Close the rear end of an aircraft's tail boom with a fairing that also holds the back of the removable tailplane. 120 a year.

Datum: y aft from the firewall, z from the floor, mm.
- The boom's 2 mm skin ends at y = 1404, where the outline is 72 wide, from z = 302 to 382. Below z = 338 that outline is the skin's, and the fairing is glued to it; above, it belongs to the removable tailplane's middle piece.
- The tailplane's middle piece has a tongue 22 wide that reaches back to y = 1420. It rests at z = 375 and is held by an M5 screw from above at y = 1411. The screw is undone for transport and carries about 25 N upward.
- The rudder swings 25 degrees each way below, its top at z = 298, back to y = 1527.
- The elevators swing beside it, from 39 off the middle outward.
- The aircraft's tail should end before y = 1700.
- Full sun and rain.

The fairing needs a smooth outside and a precise seat inside, under almost no load. Powder-printed PA12 makes both in one piece, with a wall of only 1.5 mm to keep weight off the tail. It is filled and painted.

It carries on the boom's outline and draws in over 191 mm to a small blunt end at y = 1595. The underside starts at z = 302 and rises, so the rudder's top keeps at least 4 mm.

At the front a 3 mm bulkhead stiffens the joint, and a 5 mm spigot enters the boom's skin to centre the glue line. A 52 × 38 mm opening in the bulkhead lets the unsintered powder out.

The tongue drops into a pocket with 0.3 mm of play, which locates the tailplane sideways. Below it a solid block holds a heat-set M5 insert, because the screw is undone often. The hole is 14 mm deep, with 2 mm of nylon under it.

The model, in build123d:

```python
"""Tail cone."""

import functools
import math
from build123d import *

Y = Vector(0, 1, 0)
Z = Vector(0, 0, 1)
ADD, CUT, KEEP = Mode.ADD, Mode.SUBTRACT, Mode.INTERSECT
FAR = 2000
BOND = 0.1  # glue line under the skins
SHELL = 2
SHELL_END = 1404
FULLNESS = (2.3, 2.6)  # of the pod's section, above and below its widest line
POD = [  # station, half width, top, bottom
    (-25, 48, 326, 213), (0, 65, 343, 198), (30, 78, 356, 185), (100, 95, 371, 165), (220, 109, 384, 148),
    (370, 118, 392, 140), (520, 119, 395, 140), (670, 111, 393, 153), (820, 91, 387, 197), (970, 64, 377, 256),
    (1100, 47, 369, 286), (1220, 40, 366, 295), (1320, 38, 365, 299), (1430, 35, 364, 303)]
SADDLE_Z = 338
CONE = [  # station, half width, top, bottom
    (1280, 39, 365, 298), (1300, 38, 373, 299), (1320, 38, 381, 299), (1350, 37, 384, 300), (1404, 36, 382, 302),
    (1460, 30, 376, 310), (1520, 22, 370, 323), (1570, 15, 365, 335), (1595, 8, 359, 344)]
TAIL_SCREW_Y = (1318, 1411)
TAIL_SEAT_Z = 375


def block(x, y, z, mode=ADD):
    """A box between limits."""
    with Locations((sum(x) / 2, sum(y) / 2, sum(z) / 2)):
        Box(abs(x[1] - x[0]), abs(y[1] - y[0]), abs(z[1] - z[0]), mode=mode)


def barrel(start, way, d, length, mode=ADD):
    """A cylinder, or a hole, from a point."""
    with Locations(Plane(start, z_dir=way).location):
        Cylinder(d / 2, length, align=(Align.CENTER, Align.CENTER, Align.MIN), mode=mode)


def window(x, y, radius=0, mode=CUT):
    """A rectangle between limits, in a sketch."""
    with Locations((sum(x) / 2, sum(y) / 2)):
        size = abs(x[1] - x[0]), abs(y[1] - y[0])
        RectangleRounded(*size, radius, mode=mode) if radius else Rectangle(*size, mode=mode)


def both(size):
    return -size / 2, size / 2


def wider(limits, by):
    return min(limits) - by, max(limits) + by


def along(outline, y, mode=ADD):
    """A front view (x, z) drawn out between two stations."""
    extrude(Plane.XZ.offset(-y[0]) * outline, amount=y[1] - y[0], dir=Y, mode=mode)


def rounded(x, y, radius):
    with BuildSketch() as outline:
        window(x, y, radius, ADD)
    return outline.sketch


def faired(rows, at):
    """The values at a station, on curves through the rows that never overshoot them."""
    rates = [[(v - u) / (b[0] - a[0]) for u, v in zip(a[1:], b[1:])] for a, b in zip(rows, rows[1:])]
    slopes = [rates[0], *([2 * p * q / (p + q) if p * q > 0 else 0 for p, q in zip(a, b)] for a, b in zip(rates, rates[1:])), rates[-1]]
    k = min(max(sum(row[0] <= at for row in rows) - 1, 0), len(rows) - 2)
    step = rows[k + 1][0] - rows[k][0]
    t = (at - rows[k][0]) / step
    return [(1 + 2 * t) * (1 - t) ** 2 * a + t * (1 - t) ** 2 * step * p + t * t * (3 - 2 * t) * b + t * t * (t - 1) * step * q
            for a, b, p, q in zip(rows[k][1:], rows[k + 1][1:], slopes[k], slopes[k + 1])]


def spline(points, closed=False):
    return Edge.make_spline([Vector(p) for p in points], periodic=closed, parameters=list(range(len(points) + closed)))


def body_row(rows, y, inset=0):
    """Half width, top and bottom at a station, so far under the surface."""
    here, before, after = (faired(rows, y + step) for step in (0, -1, 1))
    return [v - way * inset * math.hypot(1, (b - a) / 2) for v, a, b, way in zip(here, before, after, (1, 1, -1))]


def oval(half, top, bottom, mid=None, fullness=FULLNESS, count=32):
    """Points (x, z) round a section of the fuselage."""
    mid, points = mid or (top + bottom) / 2, []
    for k in range(count):
        c, s = -math.cos(k * math.tau / count), -math.sin(k * math.tau / count)
        n = fullness[s < 0]
        r = (abs(c) ** n + abs(s) ** n) ** (-1 / n)
        points.append((half * r * c, mid + (top - mid if s > 0 else mid - bottom) * r * s))
    return points


@functools.cache
def pod(inset=0):
    """Pod and boom, or the room inside them."""
    return Solid.make_loft([Wire([spline([(x, y, z) for x, z in oval(*body_row(POD, y, inset))], True)]) for y in range(-25, 1426, 25)])


@functools.cache
def tail_body(inset=0):
    """The boom's end: the hump over the tailplane and the cone behind it."""
    first, last = CONE[0][0] - inset, CONE[-1][0] - inset
    sections = []
    for k in range(22):
        y = first + (last - first) * k / 21
        half, top, bottom = body_row(CONE, y, inset)
        waist, full = faired([(1280, 332, 2.3), (1340, 332, 3), (1404, 333, 3), (1595, 352, 2.2)], y)
        sections.append(Wire([spline([(x, y, z) for x, z in oval(half, top, bottom, waist, (full, FULLNESS[1]))], True)]))
    return Solid.make_loft(sections)


def insert_hole(mouth, way, d, length):
    """For a heat-set insert, with room for the screw's tip."""
    barrel(mouth, way, d + 1, length + 2, CUT)


TONGUE = (both(22), (SHELL_END - 4, TAIL_SCREW_Y[1] + 9), (TAIL_SEAT_Z, 420))  # of the saddle, on the tail cone

y = TAIL_SCREW_Y[1]
with BuildPart() as spigot:
    block(both(200), (SHELL_END - 5, SHELL_END), (308, SADDLE_Z - 4))
    add(pod(SHELL + BOND), mode=KEEP)
    add(pod(2 * SHELL), mode=CUT)
with BuildPart() as inner:
    block(both(200), (SHELL_END, SHELL_END + 3), both(FAR))
    block(wider(TONGUE[0], 2), (SHELL_END, TONGUE[1][1] + 3), (TAIL_SEAT_Z - 16, 420))
with BuildPart() as cone:
    add(tail_body())
    block(both(200), (0, SHELL_END), both(FAR), CUT)
    add(tail_body(1.5), mode=CUT)
    add(inner.part & tail_body(0.7))
    add(spigot.part)
    along(rounded((-26, 26), (316, 354), 14), (SHELL_END - 10, SHELL_END + 4), CUT)
    block(wider(TONGUE[0], 0.3), wider(TONGUE[1], 0.3), TONGUE[2], CUT)
    insert_hole((0, y, TAIL_SEAT_Z), -Z, 5, 12)

result = cone.part
```
